This part lifts the objective turret of an inverted microscope for focusing. We build 400 a year, one in each. The optical axis is x = y = 0, y runs rearward, heights are from the bench.

- **Ball rail:** 12 mm wide, seated at y = -57 from 145 to 205 mm, M3 screws at 150 and 200.
- **Rack:** 10 mm square, bolted at y = -58, x = -21, M3 at 155 and 188.
- **Turret seat:** its plane drops 20° to the rear and crosses the axis at 187.8 mm. Measured up the slope from y = 12.3, M3 screws sit at 6 mm and 3 mm dowels at 13 mm, all at x = ±21.
- **Travel:** 2 mm down to the deck at 168 mm, 9 mm up to a stop at 214.
- **On the deck:** a 29 mm lens boss on the axis, 171 high, and a kerb 176 high from y = -44 to -40.

It carries 10 N, and 83 N at the stops. Expect ethanol and spilt medium.

The turret has to stay on the optical axis while the whole part moves 11 mm, so the seats for rail, rack and turret are all cut in one block of 6061, milled and anodised.

The rail lies in a groove 1 mm deep and 12.03 mm wide, which sets it sideways and upright. The plate behind it is 10 mm thick and 52 mm wide, just enough to back the rack's outer edge at 26 mm.

A 30 mm wide neck joins this plate to the turret ring. Its underside is arched up to 179 mm, so it still clears the kerb by 1 mm at the bottom of the stroke. The ring's 32 mm bore passes the light and drops around the lens boss with 1.5 mm to spare.

The ring's underside at 170 mm and the plate's top at 205 mm are the stop faces, so no separate stops are needed. Where the neck meets the plate and ring, 9 mm radii let an ordinary cutter through.

The model, in OpenSCAD:

```openscad
// Carriage.

$fn = 96;
eps = 0.01;

PITCH = 0.5;  // M3
M3_DEEP = 8.5;
TIGHT = -0.03;
EASY = 0.03;

DECK = 168;
TOWER = 214;
KERB_TOP = 176;
TILT = 20;
SHOULDER_Z = 208;
TURRET_R = 20;
SEAT_UNDER = -19;
SEAT_DOWELS = [[-21, -13], [21, -13]];
PIN_D = 3;
SEAT_DOWEL_IN = 5;
SEAT_HOLES = [[-21, -6], [21, -6]];
DOWN = 2;
UP = 9;
CARRIAGE_HALF = 15;
CARRIAGE_D = 56;
CARRIAGE_Y = 2;
CARRIAGE_FRONT = -58;
CARRIAGE_FILLET = 9;
TAIL_HALF = 26;
TAIL_T = 10;
RAIL_L = 60;
CARRIAGE_TOP = TOWER - UP;
CARRIAGE_BORE = 32;
ARCH_W = 12;
ARCH_TOP = KERB_TOP + DOWN + 1;  // it arches over the kerb
RAIL_W = 12;
RAIL_GROOVE = 1;
RAIL_Z = CARRIAGE_TOP - RAIL_L / 2;
RAIL_HOLES = [RAIL_Z - 25, RAIL_Z + 25];
RAIL_TAPPED = 5.5;
RACK_X = -21;
RACK_D = 3;
RACK_HOLES = [155, 188];

// A hole down from z = 0, with the drill's point, tapped to a depth if tap is given.
module drilled(d, depth, tap = 0, tapped = 0) {
    mouth = tap > 0
        ? [[d / 2, -tapped], [tap / 2, -tapped], [tap / 2, eps]]
        : [[d / 2, eps]];
    rotate_extrude()
        polygon(concat([[0, -depth - 0.3 * d], [d / 2, -depth]], mouth, [[0, eps]]));
}

module tapped(d, depth) {
    drilled(d - PITCH, depth + 3 * PITCH, d, depth);
}

// The tilted seat under the turret.
module on_seat() {
    translate([0, 0, SHOULDER_Z])
        rotate([-TILT, 0, 0])
            translate([0, TURRET_R, SEAT_UNDER])
                children();
}

module carriage_plan() {
    difference() {
        offset(r = -CARRIAGE_FILLET) offset(delta = CARRIAGE_FILLET) union() {
            translate([-TAIL_HALF, CARRIAGE_FRONT])
                square([2 * TAIL_HALF, TAIL_T]);
            translate([-CARRIAGE_HALF, CARRIAGE_FRONT])
                square([2 * CARRIAGE_HALF, -CARRIAGE_FRONT]);
            translate([0, CARRIAGE_Y])
                circle(d = CARRIAGE_D);
        }
        circle(d = CARRIAGE_BORE);
    }
}

module carriage() {
    difference() {
        union() {
            difference() {
                translate([0, 0, DECK + DOWN])
                    linear_extrude(CARRIAGE_TOP - DECK - DOWN)
                        carriage_plan();
                on_seat()
                    translate([-50, -100, 0])
                        cube([100, 200, 100]);
            }
            translate([-TAIL_HALF, CARRIAGE_FRONT, RAIL_Z - RAIL_L / 2])
                cube([2 * TAIL_HALF, TAIL_T, RAIL_L]);
        }

        // Arch
        translate([-TAIL_HALF - 1, CARRIAGE_FRONT + TAIL_T, ARCH_TOP - RAIL_L])
            cube([2 * TAIL_HALF + 2, ARCH_W, RAIL_L]);

        // Rail groove
        translate([0, CARRIAGE_FRONT, RAIL_Z])
            cube([RAIL_W + EASY, 2 * RAIL_GROOVE, RAIL_L + 2], center = true);

        // Seat dowels and screws
        on_seat() {
            for (p = SEAT_DOWELS)
                translate(p) drilled(PIN_D + TIGHT, SEAT_DOWEL_IN + 1);
            for (p = SEAT_HOLES)
                translate(p) tapped(3, M3_DEEP);
        }

        // Rail screws
        for (z = RAIL_HOLES)
            translate([0, CARRIAGE_FRONT + RAIL_GROOVE, z])
                rotate([90, 0, 0])
                    tapped(3, RAIL_TAPPED);

        // Rack screws
        for (z = RACK_HOLES)
            translate([RACK_X, CARRIAGE_FRONT - eps, z])
                rotate([-90, 0, 0])
                    cylinder(d = RACK_D, h = TAIL_T + 4 + eps);
    }
}

carriage();
```
